This is the lower case of a battery-powered controller that pupils press onto a model; 4,000 a year. Datum: the centre of its underside.
- Three AA cells, at most 14.5 x 50.5 mm, changed from below by fingertip. A reversed cell must not make contact.
- Sprung contact plates at the cells' ends, 14.4 mm tall, 13 and 27.8 mm wide. Each narrow one has a solder tab on top, 3 mm wide and 2.8 mm high, which passes up through the bay's roof.
- Door: 1.5 mm thick, flush, with two M2.5 screws at (0, ±34).
- Main board: 54 x 75 mm, underside at 19.3 mm, holes at (±8.3, ±34.6). The same 13 mm screws go on into the lid, up to 27.1 mm.
- Upper boards rest at (±6.5, -15.5), height 31.7 mm, and (±6.5, 12), height 26.9 mm. The main board has a 3.8 mm hole at each of these four places.
- Lid: meets it at 17.7 mm.
- Model: upward windows at (±20, ±30), 12.0 mm square behind a 3.9 mm border.
- Footprint: 60 x 80 mm.

Three cells side by side need 2 x 14.8 + 14.5 = 44.1 mm, so a bay 45 mm wide and 16.3 mm deep opens downward. The strips left at both ends become troughs, open upward, for the screws and snaps.

I mould it in polycarbonate, which is tough enough for a box that gets dropped. The bay's roof is 1.4 mm thick, and nearly all of the shape draws up and down; slides from the two ends form the snaps' barbs. The two grooves in one end run upright and draw with the rest.

Scoops 16 mm across let a fingertip under the outer cells. At each plus end two ribs stand 6.6 mm apart and pass a cell's pip but not its flat end. T-shaped ribs form the slots for the contacts. The heads of the four corner ribs end flush with the trough's wall, 2.0 mm from the rib's middle on that side. The 2.7 mm of the other sides would poke up to 0.7 mm through the bay's wall into the troughs, where the heads' draft is reversed and would lock the mould's core by about 0.1 mm.

The case screws sit in wells 14.1 mm deep, so that 13 mm screws reach through the board into the lid. Brass inserts take the door's screws, because cells are changed often. Thin posts carry the upper boards, and thick pads root the four snaps underneath.

The part in FreeCAD (millimetres):

```python
"""Controller base."""

import math
import FreeCAD as App
import Part
from FreeCAD import Vector

GRID, BODY, WINDOW, DRAFT, LEAST_DRAFT = 20, 19.8, 12, 1, 0.6
HALF = BODY / 2
BAR = (BODY - WINDOW) / 2
MOUTH = WINDOW + 0.14
GROOVE = 0.6
LEAD_IN = 0.4
RUN = 0.15
SNAP_IN, SNAP_OUT, BARB, BARB_LAND, SNAP_LENGTH, ROOT = 4.75, 5.95, 0.4, 0.2, 5.7, 0.3
FINGER_FROM, FINGER_WIDTH, TAB_FROM, TAB_LENGTH = 0.2, 4.2, 1, 3.4  # offset, so that snaps on neighbouring faces pass each other
FINGER_TIP, SINK, SLIT = 5.65, 2.4, 1  # a finger is rooted under the shoulder, with a slit round it, and strains 1.1 %
BARB_FOOT, BARB_RAMP = BAR - 0.06, 60  # the ramp presses on the window's inner edge: about 11 N to snap on, 27 N to pull off
BARB_OUT, CREST = SNAP_OUT + BARB, BARB_FOOT + BARB / math.tan(math.radians(BARB_RAMP))
PLATE = 2
CLEAR = 2.4
HEAD_ROOM = 4.8
BOSS = 5
WELL = 7.4
MODULE_Y = 2 * (GRID + HALF)
CASE_X = MODULE_Y
CASE_Y = MODULE_Y + GRID
CASE_SEAM = 17.7
CASE_CORNER = 2.5
CASE_WALL = 1.7
CASE_GROOVES = 12
CASE_SNAPS = [(x * GRID, y * 1.5 * GRID) for x in (-1, 1) for y in (-1, 1)]
CASE_SCREWS, CASE_HEAD = [(x * 8.3, y * 34.6) for x in (-1, 1) for y in (-1, 1)], 14.1
AA_PITCH = 14.8
BAY, DOOR, DOOR_EAR, DOOR_SCREW = (55.8, 45, 16.3), 1.5, 7, 34
DOOR_WAIST = (1.9, 6)
CLIP = (4.5, 0.5)
INSERT = (3.5, 4)
DOOR_BOSS = 9.4
SCOOP, SCOOP_AT, SCOOP_DEPTH, SCOOP_WALL = 16, 21, 11, 2.2  # a fingertip gets under each outer cell
CELLS = [(-1, -1), (0, 1), (1, -1)]  # each cell's row, and the way along x that its plus points
PIP_RIB, PIP_GAP, SIGN, SIGN_AT = (2.55, 2.3), 6.6, (6, 1.2, 0.3), 17  # ribs at each plus contact pass only a cell's pip
CONTACT_SLOT, SLOT_RIB, SLOT_HEAD = 1.1, 1.2, 5.4
CONTACT_TAB = (3, 2.8)
CARRIER, CARRIER_Z, PCB = (54, 75), 19.3, 1.6
STACKER = (17.8, 5, 6)
EDGE_SOCKET = (57, 10, 8)
SOCKET_BOARD_Z = CARRIER_Z + PCB + STACKER[2]
CODER_AT = (0, -7, SOCKET_BOARD_Z + PCB / 2 + EDGE_SOCKET[2] / 2)
CODER_POSTS = [(-6.5, -15.5), (6.5, -15.5)]
SOCKET_POSTS = [(-6.5, 12), (6.5, 12)]
CODER_POST = 3.6
X = Vector(1, 0, 0)
Y = Vector(0, 1, 0)
Z = Vector(0, 0, 1)
FLIP = (Vector(0, 0, 0), X, 180)
HALF_TURN = (Vector(0, 0, 0), Z, 180)


def lean(depth, angle=DRAFT):
    return depth * math.tan(math.radians(angle))


def placed(shape, points):
    """A copy of the shape at each point."""
    return [shape.translated(Vector(*point)) for point in points]


def rectangle(length, width, z):
    x, y = length / 2, width / 2
    return Part.makePolygon([Vector(-x, -y, z), Vector(x, -y, z), Vector(x, y, z), Vector(-x, y, z), Vector(-x, -y, z)])


def taper(length, width, height, angle=DRAFT):
    """A drafted block that stands on z = 0 and narrows upward; a negative height hangs it below."""
    inset = 2 * lean(abs(height), angle)
    block = Part.makeLoft([rectangle(length, width, 0), rectangle(length - inset, width - inset, abs(height))], True, True)
    return block if height > 0 else block.rotated(*FLIP)


def post(d, height, angle=LEAST_DRAFT):
    """A drafted round post or hole, d across at z = 0."""
    return Part.makeCone(d / 2, d / 2 - lean(abs(height), angle), abs(height), Vector(0, 0, 0), Vector(0, 0, height))


def groove(length, depth=GROOVE):
    """A V groove along x, below z = 0."""
    x = -length / 2
    vee = Part.makePolygon([Vector(x, -depth, 0), Vector(x, 0, -depth), Vector(x, depth, 0), Vector(x, -depth, 0)])
    return Part.Face(vee).extrude(Vector(length, 0, 0))


def snap_side():
    """One side of a snap, at +x: a barbed finger that thickens to a filleted root under the shoulder at z = 0, and a guide tab."""
    inner, foot = lambda z: (SNAP_IN + lean(z, LEAST_DRAFT), z), BARB_OUT + SLIT / 2
    outline = [(BARB_OUT, SLIT / 2 - SINK), (BARB_OUT, 0), (SNAP_OUT, LEAD_IN), (SNAP_OUT, BARB_FOOT),
               (BARB_OUT, CREST), (BARB_OUT, CREST + BARB_LAND), (FINGER_TIP, SNAP_LENGTH), inner(SNAP_LENGTH),
               inner(-SINK), (foot, -SINK)]
    points = [Vector(x, FINGER_FROM, z) for x, z in outline]
    bulge = SLIT / 2 * math.sqrt(0.5)
    fillet = Part.Arc(points[-1], Vector(foot - bulge, FINGER_FROM, SLIT / 2 - SINK - bulge), points[0]).toShape()
    finger = Part.Face(Part.Wire(Part.makePolygon(points).Edges + [fillet])).extrude(Vector(0, FINGER_WIDTH, 0))
    draft = taper(GRID, FINGER_WIDTH, HALF, LEAST_DRAFT)
    finger = finger.common(draft.translated(Vector(0, FINGER_FROM + FINGER_WIDTH / 2, -SINK)))

    outline = [inner(-ROOT), (SNAP_OUT, -ROOT), (SNAP_OUT, TAB_LENGTH), inner(TAB_LENGTH), inner(-ROOT)]
    tab = Part.Face(Part.makePolygon([Vector(x, 0, z) for x, z in outline])).extrude(Vector(0, -HALF, 0))
    draft = taper(GRID, SNAP_OUT - TAB_FROM + 2 * lean(ROOT, LEAST_DRAFT), HALF, LEAST_DRAFT)
    tab = tab.common(draft.translated(Vector(0, -(TAB_FROM + SNAP_OUT) / 2, -ROOT))).Solids[0]
    top = [e for e in tab.Edges if e.BoundBox.ZMin > TAB_LENGTH - 0.01]
    tab = tab.makeChamfer(LEAD_IN, [max(top, key=lambda e: e.CenterOfMass.x), min(top, key=lambda e: e.CenterOfMass.y)])
    return Part.makeCompound(finger.Solids + tab.Solids)


def snap():
    """A snap that points up from z = 0, its fingers at +x and -x."""
    side = snap_side()
    return Part.makeCompound(side.Solids + side.rotated(*HALF_TURN).Solids)


def snap_relief():
    """The pockets in which a snap's fingers are rooted, below z = 0."""
    pocket = taper(BARB_OUT - SNAP_IN + 2 * SLIT, MOUTH / 2 + TAB_FROM, -SINK, LEAST_DRAFT)
    pocket = pocket.translated(Vector((SNAP_IN + BARB_OUT) / 2, (MOUTH / 2 - TAB_FROM) / 2, 0))
    return Part.makeCompound([pocket, pocket.rotated(*HALF_TURN)])


def screw_well(floor, depth):
    """A screw's counterbore, up from z = 0, and the clearance hole through its floor."""
    head = post(HEAD_ROOM + 2 * lean(depth, LEAST_DRAFT), depth)
    return head.fuse(post(CLEAR + 2 * lean(depth + floor, LEAST_DRAFT), depth + floor))


BAY_END = BAY[0] / 2 - lean(BAY[2], LEAST_DRAFT)
CASE_WELL = (CARRIER_Z - CASE_HEAD, CASE_HEAD)
TAB_WINDOWS = [(way * (BAY_END - 1), -way * AA_PITCH) for way in (-1, 1)]  # plus, then minus


def case_outline(z, inset=0):
    r = CASE_CORNER - inset
    x, y = CASE_X / 2 - inset - r, CASE_Y / 2 - inset - r
    corners = [(x, y, 0), (-x, y, 90), (-x, -y, 180), (x, -y, 270)]
    arcs = [Part.makeCircle(r, Vector(cx, cy, z), Z, start, start + 90) for cx, cy, start in corners]
    edges = []
    for arc, following in zip(arcs, arcs[1:] + arcs[:1]):
        edges += [arc, Part.makeLine(arc.Vertexes[-1].Point, following.Vertexes[0].Point)]
    return Part.Wire(edges)


def door_recess():
    parts = [Part.makeBox(BAY[0], BAY[1], DOOR, Vector(-BAY[0] / 2, -BAY[1] / 2, 0)),
             Part.makeBox(DOOR_EAR, 2 * DOOR_SCREW, DOOR, Vector(-DOOR_EAR / 2, -DOOR_SCREW, 0))]
    for way in (1, -1):
        parts.append(Part.makeCylinder(DOOR_EAR / 2, DOOR, Vector(0, way * DOOR_SCREW, 0)))
        parts.append(Part.makeCylinder(SCOOP / 2 + 1, DOOR, Vector(0, way * SCOOP_AT, 0)))
    return parts[0].multiFuse(parts[1:]).removeSplitter()


def make_controller_base():
    """The cell bay opens downward between two troughs; four snaps stand under it."""
    base = Part.makeLoft([case_outline(0, lean(CASE_SEAM, LEAST_DRAFT)), case_outline(CASE_SEAM)], True, True)
    trough = (CASE_Y - BAY[1]) / 2 - 2 * CASE_WALL
    base = base.cut(placed(taper(CASE_X - 2 * CASE_WALL, trough, PLATE - CASE_SEAM, LEAST_DRAFT),
                           [(0, way * (BAY[1] / 2 + CASE_WALL + trough / 2), CASE_SEAM) for way in (1, -1)]))

    screws = [(x, y, PLATE) for x, y in CASE_SCREWS]
    added = placed(post(WELL + 0.8, CASE_SEAM - PLATE), screws)
    added += placed(post(BOSS + 0.8, CARRIER_Z - PLATE), screws)
    added += placed(taper(GRID - 2, GRID - 4, BAR - PLATE),
                    [(x, y + math.copysign(1, y), PLATE) for x, y in CASE_SNAPS])  # they root the snaps
    added += placed(post(DOOR_BOSS, SCOOP_DEPTH + CASE_WALL - PLATE), [(0, way * DOOR_SCREW, PLATE) for way in (1, -1)])
    added += placed(post(SCOOP + 2 * SCOOP_WALL, SCOOP_DEPTH + CASE_WALL - PLATE),
                    [(0, way * SCOOP_AT, PLATE) for way in (1, -1)])
    base = base.fuse(added).removeSplitter()

    added = []
    for posts, top in ((CODER_POSTS, CODER_AT[2] - RUN), (SOCKET_POSTS, SOCKET_BOARD_Z - RUN)):
        added += placed(post(CODER_POST, top - CASE_SEAM), [(x, y, CASE_SEAM) for x, y in posts])
    added += placed(taper(1.4, GRID, CARRIER_Z - CASE_SEAM),
                    [(way * (CARRIER[0] / 2 + 0.3), 0, CASE_SEAM) for way in (1, -1)])  # carry the board's edges and locate the lid
    base = base.fuse(added).removeSplitter()

    base = base.cut(taper(*BAY, LEAST_DRAFT))
    base = base.cut(placed(post(SCOOP, SCOOP_DEPTH), [(0, way * SCOOP_AT, 0) for way in (1, -1)]))
    base = base.cut(door_recess()).removeSplitter()

    ribs, signs = [], []
    pip_rib = taper(*PIP_RIB, DOOR - BAY[2], 0.5)
    sign = Part.makeBox(*SIGN, Vector(-SIGN[0] / 2, -SIGN[1] / 2, 0))
    for row, way in CELLS:
        ribs += placed(pip_rib, [(way * (BAY_END - CONTACT_SLOT - PIP_RIB[0] / 2),
                                  row * AA_PITCH + side * (PIP_GAP + PIP_RIB[1]) / 2, BAY[2]) for side in (-1, 1)])
        for end, turn in ((way, 0), (way, 90), (-way, 0)):  # plus and minus
            signs.append(sign.rotated(Vector(0, 0, 0), Z, turn).translated(Vector(end * SIGN_AT, row * AA_PITCH, BAY[2])))
    base = base.fuse(ribs).removeSplitter()
    base = base.cut(signs)

    ribs = []
    for way in (1, -1):  # T ribs, behind which the contacts slide
        for k in (-1.5, -0.5, 1.5):
            over = max(AA_PITCH * abs(k) + SLOT_HEAD / 2 - BAY[1] / 2 - CASE_WALL, 0)  # a corner rib's head ends at the trough's wall, clear of its core
            x, y = way * (BAY_END - CONTACT_SLOT - SLOT_RIB / 2), way * AA_PITCH * k
            head = taper(SLOT_RIB + 0.1, SLOT_HEAD - over, DOOR - BAY[2], 0.5)
            ribs.append(head.translated(Vector(x, y - math.copysign(over / 2, way * k), BAY[2])))
            stem = taper(2 * CONTACT_SLOT + 0.4, SLOT_RIB + 0.2, DOOR - BAY[2], 0.5)
            ribs.append(stem.translated(Vector(x + way * CONTACT_SLOT, y, BAY[2])))
    base = base.fuse(ribs).removeSplitter()

    window = Part.makeBox(2, CONTACT_TAB[0] + 1, CASE_SEAM - BAY[2], Vector(-1, -(CONTACT_TAB[0] + 1) / 2, 0))
    base = base.cut(placed(window, [(x, y, BAY[2]) for x, y in TAB_WINDOWS]))
    base = base.cut(placed(screw_well(*CASE_WELL), [(x, y, 0) for x, y in CASE_SCREWS]))
    door_screws = [(0, way * DOOR_SCREW, DOOR) for way in (1, -1)]
    base = base.cut(placed(post(CLIP[0] + 0.6, DOOR_WAIST[1] - DOOR), door_screws))
    base = base.cut(placed(Part.makeCylinder(INSERT[0] / 2, DOOR_WAIST[1] - DOOR + INSERT[1] + 1), door_screws))

    tilt = App.Rotation(X, DRAFT)
    upright = App.Rotation(tilt.multVec(Z), Vector(-1, 0, 0), tilt.multVec(Vector(0, -1, 0)), "ZXY")
    for way in (1, -1):
        origin = Vector(way * CASE_GROOVES / 2, lean(CASE_SEAM / 2, LEAST_DRAFT) - CASE_Y / 2 - 0.1, CASE_SEAM / 2)
        base = base.cut(groove(GRID).transformed(App.Placement(origin, upright).toMatrix()))

    snaps = [(x, y, 0) for x, y in CASE_SNAPS]
    pockets = [s for relief in placed(snap_relief().rotated(*FLIP), snaps) for s in relief.Solids]
    base = base.cut(pockets)
    fingers = [s for both in placed(snap().rotated(*FLIP), snaps) for s in both.Solids]
    return base.fuse(fingers).removeSplitter()


result = make_controller_base()
Part.show(result)
```
